Compressed air at 6 bar drives this part to and fro to turn a loader's gripper head by half a turn. It slides in two anodised bores of 25 mm on one axis, which begin 13 mm either side of the pinion's axis and end in floors 56.3 mm from it. The pinion has module 1, 22 teeth and a 20 mm face, its axis lies 13 mm from the bores' axis, and beside its teeth the shaft is up to 17 mm thick. The part travels 17.3 mm each way from the middle, plus 1 mm to spare, and a fitter must be able to hold it at the right angle and draw it out; 120 a year.

Both seals must stay in their bores, which start 13 mm from the middle, through 17.3 mm of travel. So the grooves sit at ±34 mm, and the body is 76 long, which leaves 1 mm before each floor. Each groove is 21.6 mm across and squeezes a 21 × 2 O-ring by about 15 %. The body is 24.9 mm in the 25 mm bore.

A flat 62 mm long, 3 mm above the axis, clears the pinion's shaft by 1.5. Fifteen gaps are cut into it, with the pitch line 2 mm above the axis. The 1 mm to spare sets the flat's length: at the floor its trailing end is 31 - 18.3 = 12.7 mm from the pinion's axis, and the teeth reach out 12, so it clears them by 0.7. The end of a 60 mm flat would come to 11.7 mm, and a tooth would strike it by about 0.25 mm. The 62 mm leave 1.65 mm of metal beside each groove. The push is 295 N, which on 20 mm of tooth stays under 50 MPa, so free-cutting stainless 303 needs no hardening, and it doesn't rust in damp air.

Body and grooves are turned in one chucking, so they run true. Flat and teeth are milled after. An M5 thread in one end takes a rod for fitting.

CAD program (OpenSCAD, mm):

```openscad
// Rack piston.

$fn = 96;

eps = 0.01;

M5_PITCH = 0.8;
LEAD_IN = 0.5;
PRESSURE_ANGLE = 20;
WRIST_MODULE = 1;
WRIST_TEETH = 22;
PISTON_Y = 13;
WRIST_RADIUS = WRIST_MODULE * WRIST_TEETH / 2;
CYLINDER_BORE = 25;
PISTON_D = 24.9;
PISTON_L = 76;
PISTON_FLAT = 62;  // the flat's ends clear the pinion's teeth even at the bores' floors
PISTON_GAPS = 15;
GROOVE_D = 21.6;
GROOVE_W = 2.7;
GROOVE_X = 34;

PISTON_LINE = PISTON_Y - WRIST_RADIUS;

// A blind tapped hole, drilled toward +z from z = 0.
module tapped_blind(m, pitch, thread, spare = 3) {
    translate([0, 0, -eps])
        cylinder(d = m, h = thread + eps);
    cylinder(d = m - pitch, h = thread + spare * pitch);
}

// The gaps of a rack whose pitch line lies at y = `line`, with its teeth toward +y.
module rack_gaps(module_size, count, line) {
    function half(h) = PI * module_size / 4 + h * module_size * tan(PRESSURE_ANGLE);
    corners = [[-1, -1.25], [1, -1.25], [1, 1.25], [-1, 1.25]];
    for (k = [0 : count - 1])
        translate([PI * module_size * (k - floor(count / 2)), line])
            polygon([for (c = corners) [c[0] * half(c[1]), c[1] * module_size]]);
}

// A shaft about z, centred, with chamfered ends.
module turned(d, l) {
    rotate_extrude()
        polygon([
            [0, -l / 2],
            [d / 2 - LEAD_IN, -l / 2],
            [d / 2, -l / 2 + LEAD_IN],
            [d / 2, l / 2 - LEAD_IN],
            [d / 2 - LEAD_IN, l / 2],
            [0, l / 2]
        ]);
}

module groove(d, outside, w) {
    rotate_extrude()
        translate([d / 2, -w / 2])
            square([(outside - d) / 2, w]);
}

difference() {
    turned(PISTON_D, PISTON_L);

    for (z = [-GROOVE_X, GROOVE_X])
        translate([0, 0, z])
            groove(GROOVE_D, CYLINDER_BORE, GROOVE_W);

    // flat
    translate([-PISTON_D, PISTON_LINE + WRIST_MODULE, -PISTON_FLAT / 2])
        cube([2 * PISTON_D, PISTON_D, PISTON_FLAT]);

    // rack
    rotate([0, -90, 0])
        linear_extrude(2 * PISTON_D, center = true)
            rack_gaps(WRIST_MODULE, PISTON_GAPS, PISTON_LINE);

    // fitting rod: to hold its teeth toward the pinion, and to draw it out
    translate([0, 0, -PISTON_L / 2])
        tapped_blind(5, M5_PITCH, 6);
}
```
